- Job: the spacer between the two parallel beams of a heavy robot's upper arm, so that they bend sideways as one.
- Neighbours: an end plate at each end, 104 mm along the beams and 62 mm across. The plates' inner faces are 308 mm apart and square to the tube's axis.
- Each plate is held by four M8 cap screws at 84 × 38 mm about that axis. Their 13 mm heads are on the tube's side and must be reached with a key.
- Load: 13 kN along the axis, either way. This is the base drive's 22,000 N m peak, taken at the elbow 1.75 m out.
- Stiffness matters more than strength.
- Environment: factory hall, dust and water jets.
- Needed: 400 a year.

The brace has to be stiff in bending and twist within the space between four screw heads. A closed rectangular section does that, so I saw it from S355 tube, which welds readily to the plates.

The tube is 60 mm along the beams and 50 mm across. That leaves 42 − 30 − 6.5 = 5.5 mm between its side and each screw head, and 6 mm of plate above and below for the weld.

With a 4 mm wall the section is about 775 mm², so 13 kN gives 17 MPa. The wall is there for stiffness and a sound weld, not for strength.

It is cut to 308 mm. Welding both ends shut would trap hot air, which blows through the last of the seam, so a 4 mm vent is drilled through one wall at mid-length. Left open, it would let water jets in to rust the tube from inside. So it is filled with polyurethane sealant, through the full 4 mm of wall, once the welds are cold and before painting.

The model, in FreeCAD:

```python
"""Brace tube."""

import FreeCAD as App
import Part
from FreeCAD import Vector

LINK_SHIM = 1
BRACE_Y = 165
BRACE_TUBE = (60, 50, 4)
BRACE_PLATE = (104, 62, 10)
BRACE_VENT = 4
BRACE_HALF = BRACE_Y - LINK_SHIM - BRACE_PLATE[2]


def rounded_bar(width, height, radius):
    bar = Part.makeBox(width, height, 2 * BRACE_HALF, Vector(-width / 2, -height / 2, -BRACE_HALF))
    corners = [e for e in bar.Edges if e.BoundBox.ZLength > BRACE_HALF]
    return bar.makeFillet(radius, corners)


width, height, wall = BRACE_TUBE
tube = rounded_bar(width, height, 2 * wall).cut(rounded_bar(width - 2 * wall, height - 2 * wall, wall))
vent = Part.makeCylinder(BRACE_VENT / 2, wall + 2, Vector(0, height / 2 - wall - 1, 0), Vector(0, 1, 0))
tube = tube.cut(vent)  # vent for welding, filled with sealant before painting

result = tube
Part.show(result)
```
